Inside a toy quadcopter, a slide-in battery needs a plate to run on, something to hold it, and a holder for its plug.

Datum: the battery's running face, on the centreline at the rear screw; y forward, z toward the battery.

- Bosses for 1.4 mm screws at (0, 0) and (±11.5, 65), tops at z −5. Heads stay out of the battery's way.
- Ribs support the edges at x ±14.3, y 23.4, z −1.
- Battery: 29.4 mm wide, y −21.5 to 52.5 when home. Its face has a dent 7.2 mm wide and 1.3 mm deep from y 33.0 to 36.9, and a rebate 1.4 wide × 1.3 deep along the −x edge. It must go in one way only.
- Plug: 9 × 4 × 6 mm, centred at x 5.5, rear face at y 53.8, base at z 4.1. Four blades, 0.5 mm thick at 2 mm pitch, z 6.7 to 8.9, point toward the battery; their solder tags stand out ahead. Its two leads and four others pass the plate at the front edge, within x ±8.
- Latch force by hand: at most 20 N, in or out.
- Width between the shell's guides at the tail: 30 mm.
- Ribs in the shell keep the battery, 11 mm high, down at z 11.2 and the plug at z 10.2.
- Yearly need: 200,000.

A 1 mm ABS plate, moulded with everything on it, avoids a separate spring. The latch is a tongue 16 mm wide, cut free on three sides, with its nose 12 mm from the root. Pushing the 1.3 mm nose flat takes 3 × 2,200 × 1.33 × 1.3 / 12³ = 6.6 N and strains the root by 1.35%. With a 30° ramp going in and 45° coming out, and friction of 0.3 at the nose and above the battery, the hand needs about 9 N in and 14 N out, plus the contacts' friction.

A rail 1.1 mm high runs in the battery's rebate with 0.25 mm at its side, and blocks a battery turned round. The plug drops into a pocket with walls before and behind it, slotted for its blades and tags; these walls take the push and pull of the contacts. The screw heads sit in wells, about 2.8 mm below the running face. The opening at the front edge lets leads through; no lead needs the window ahead of the latch.

CAD program (CadQuery, mm):

```python
"""Deck."""

import math
import cadquery as cq

WALL, DRAFT, PIN_DRAFT = 1.0, 1.0, 0.6
SCREW_HOLE = 1.6
WELL_D = 3.0
LEAD_IN = 0.3
BOARD_T = 0.8
DECK_Z, DECK_HALF, DECK_Y, DECK_BOSS_Z = 24.5, 14.8, (-42.8, 40), 19.5
DECK_SCREWS, DECK_WELL = [(0, -28), (-11.5, 37), (11.5, 37)], 4.4
LATCH_Y = 7.5
LATCH_W = 16
LATCH_L = 12
LATCH_H = 1.3
LATCH_RAMPS = (30, 45)
DECK_WINDOW = (17.5, 19, 8)
KEY_RAIL_END = -20
BATTERY_L = 74
BATTERY_W = 29.4
BATTERY_IN_BAY = -49.5
KEY_W = 1.4
KEY_H = 1.3
BAY_PLAY = 0.1
CONTACT_Y = -5.5
CONTACT_PITCH = 2
BLADE_T = 0.5
PLUG_SIZE = (9, 4, 6)
CHARGE_Z = 3.2


def tan(degrees):
    return math.tan(math.radians(degrees))


def both(half):
    """A half outline and its mirror image in x."""
    return [*half, *((-x, y) for x, y in reversed(half))]


def posts(spots, d, root, end):
    """Round bosses or cored holes: d at their end, wider by the draft toward their root."""
    return (
        cq.Workplane("XY", origin=(0, 0, end))
        .pushPoints(spots)
        .circle(d / 2)
        .extrude(root - end, taper=-PIN_DRAFT)
    )


def window(y, length, width, r):
    """A rounded opening through the plate, centred on x = 0."""
    return (
        cq.Workplane("XY", origin=(0, y, DECK_Z - WALL))
        .rect(length, width)
        .extrude(WALL)
        .edges("|Z")
        .fillet(r)
    )


BAY_END = BATTERY_IN_BAY + BATTERY_L
PLUG_X, PLUG_Y, PLUG_Z = -CONTACT_Y, BAY_END + WALL + 0.3, DECK_Z + BAY_PLAY + CHARGE_Z + BOARD_T
POCKET_L, POCKET_W = PLUG_SIZE[0] + 0.1, PLUG_SIZE[1] + 0.1
CONTACTS = [CONTACT_PITCH * (k - 1.5) for k in range(4)]


def at_plug(z):
    """A workplane at height z, centred on the plug."""
    return cq.Workplane("XY", origin=(PLUG_X, PLUG_Y + PLUG_SIZE[1] / 2, z))


def make_deck():
    """The plate that the battery runs on, with a sprung latch, the battery's key and the holder of its plug. The brief's datum is at (0, -28, 24.5) here; the axes point the same way."""
    under = DECK_Z - WALL
    shoulder = DECK_Y[0] + 2.4
    deck = (
        cq.Workplane("XY", origin=(0, 0, under))
        .polyline(both([(11.1, DECK_Y[0]), (11.1, shoulder), (DECK_HALF, shoulder), (DECK_HALF, DECK_Y[1])]))
        .close()
        .extrude(WALL)
        .edges("|Z and >Y")
        .fillet(2)
        .edges("|Z")
        .filter(lambda e: e.Center().y < shoulder + 0.1)
        .fillet(0.4)
    )

    for spots, well in ((DECK_SCREWS[:1], DECK_WELL), (DECK_SCREWS[1:], WELL_D)):
        deck = deck.union(posts(spots, well + 1.9, under + 0.1, DECK_BOSS_Z))
        deck = deck.cut(posts(spots, well, DECK_Z + 0.1, DECK_BOSS_Z + WALL))
    deck = deck.cut(
        cq.Workplane("XY", origin=(0, 0, DECK_BOSS_Z - 1))
        .pushPoints(DECK_SCREWS)
        .circle(SCREW_HOLE / 2)
        .extrude(DECK_Z - DECK_BOSS_Z + 1)
    )

    latch_root = LATCH_Y - LATCH_L
    tongue = (
        cq.Workplane("XY", origin=(0, latch_root, under))
        .rect(LATCH_W, 2 * (LATCH_L + 2.4))
        .extrude(WALL)
    )
    slot = window(latch_root + (LATCH_L + 3.6) / 2, LATCH_W + 2.4, LATCH_L + 3.6, 0.5).cut(tongue)
    deck = deck.cut(slot).cut(window(*DECK_WINDOW, 3)).cut(window(DECK_Y[1], 17, 11, 1))

    going_in, coming_out = (0.3 + LATCH_H / tan(ramp) for ramp in LATCH_RAMPS)
    deck = deck.union(
        cq.Workplane("YZ")
        .polyline([
            (LATCH_Y - going_in, DECK_Z),
            (LATCH_Y - 0.3, DECK_Z + LATCH_H),
            (LATCH_Y + 0.3, DECK_Z + LATCH_H),
            (LATCH_Y + coming_out, DECK_Z),
        ])
        .close()
        .extrude(3, both=True)
    )

    # A rail at the mouth runs in the battery's rebate, and refuses it any other way round
    rail_y = DECK_Y[0] + 2.8
    deck = deck.union(
        cq.Workplane("XY", origin=(-DECK_HALF, rail_y, DECK_Z - 0.1)).box(
            KEY_W - BATTERY_W / 2 - 0.25 + DECK_HALF, KEY_RAIL_END - rail_y, KEY_H - 0.1, centered=False
        )
    )

    # The plug drops into a pocket with lips before and behind it, slotted for blades and tags
    top = PLUG_Z + PLUG_SIZE[2] - 1
    holder = (
        at_plug(DECK_Z - 0.1)
        .rect(POCKET_L + 2 * (WALL + 0.2), POCKET_W + 2 * (WALL + 0.2))
        .extrude(top - DECK_Z + 0.1, taper=0.6)
    )
    pocket = (
        at_plug(PLUG_Z)
        .rect(POCKET_L, POCKET_W)
        .workplane(offset=top - LEAD_IN - PLUG_Z)
        .rect(POCKET_L + 0.1, POCKET_W + 0.1)
        .workplane(offset=LEAD_IN)
        .rect(POCKET_L + 0.6, POCKET_W + 0.6)
        .loft(ruled=True)
    )
    blades = 2 * CONTACTS[-1] + BLADE_T + 0.3
    rise = top + 1 - (PLUG_Z + 2.2)
    spread = 2 * rise * tan(DRAFT)
    blade_slot = (
        at_plug(PLUG_Z + 2.2)
        .rect(blades, 8)
        .workplane(offset=rise)
        .rect(blades + spread, 8 + spread)
        .loft(ruled=True)
    )
    core = at_plug(under - 0.1).rect(POCKET_L, POCKET_W).extrude(PLUG_Z - WALL - under + 0.1, taper=DRAFT)
    return deck.union(holder).cut(pocket).cut(blade_slot).cut(core)


result = make_deck()
```
